The hub drive of a small vehicle has two planetary stages in one ring gear. This part collects the torque of the first stage's three planets and hands it to the sun of the second.

Requirements, from the drive's axis and the face toward the planets (z = 0):
- Three 6 mm planet pins, standing out on one side only, on a 22.5 mm radius at 120 degrees.
- The next sun ends in a 13 mm hexagon, 4 mm long, on the axis. It must not work loose.
- 17.5 N m at peak, at up to 700 rpm, in both directions.
- Each pin is loaded 3.6 mm in front of the face.
- Room: the ring's teeth leave 70.4 mm across, and the pin heads of the second stage pass at z = 4.5.
- Runs in grease. 72 a year.

With only 4.5 mm between the two stages, a plain disc is the answer: 4 mm thick, which leaves 0.5 mm to the next pin heads. I turn it from 42CrMo4.

Each pin pushes with 17.5 / 0.0225 / 3 = 259 N. Its hole is reamed to 5.97, so the pin is a press fit over the full 4 mm and needs no head or clip on the far side. A diameter of 57 leaves 3 mm of metal outside the holes and stays well clear of the ring's teeth.

The centre is a broached 13 mm hexagon. It takes the torque on six flats, at roughly 110 MPa over the half of each that bears, so no key or weld is needed in so thin a disc. The sun's hexagon is made slightly over size and pressed in.

The model, in CadQuery:

```python
"""Planet carrier."""

import math
import cadquery as cq

MODULE = 1
SUN = 18
PLANET = 27
PLANET_R = MODULE * (SUN + PLANET) / 2
CARRIER_D = 57
CARRIER_T = 4
SUN_HEX = 13
PIN_D = 6
PRESS = 0.03
PIN_HOLE = PIN_D - PRESS

carrier = (
    cq.Workplane("XY")
    .circle(CARRIER_D / 2)
    .polygon(6, SUN_HEX / math.cos(math.radians(30)))
    .extrude(CARRIER_T)
    .faces(">Z")
    .workplane(origin=(0, 0, CARRIER_T))
    .polarArray(PLANET_R, 0, 360, 3)
    .hole(PIN_HOLE)
)

result = carrier
```
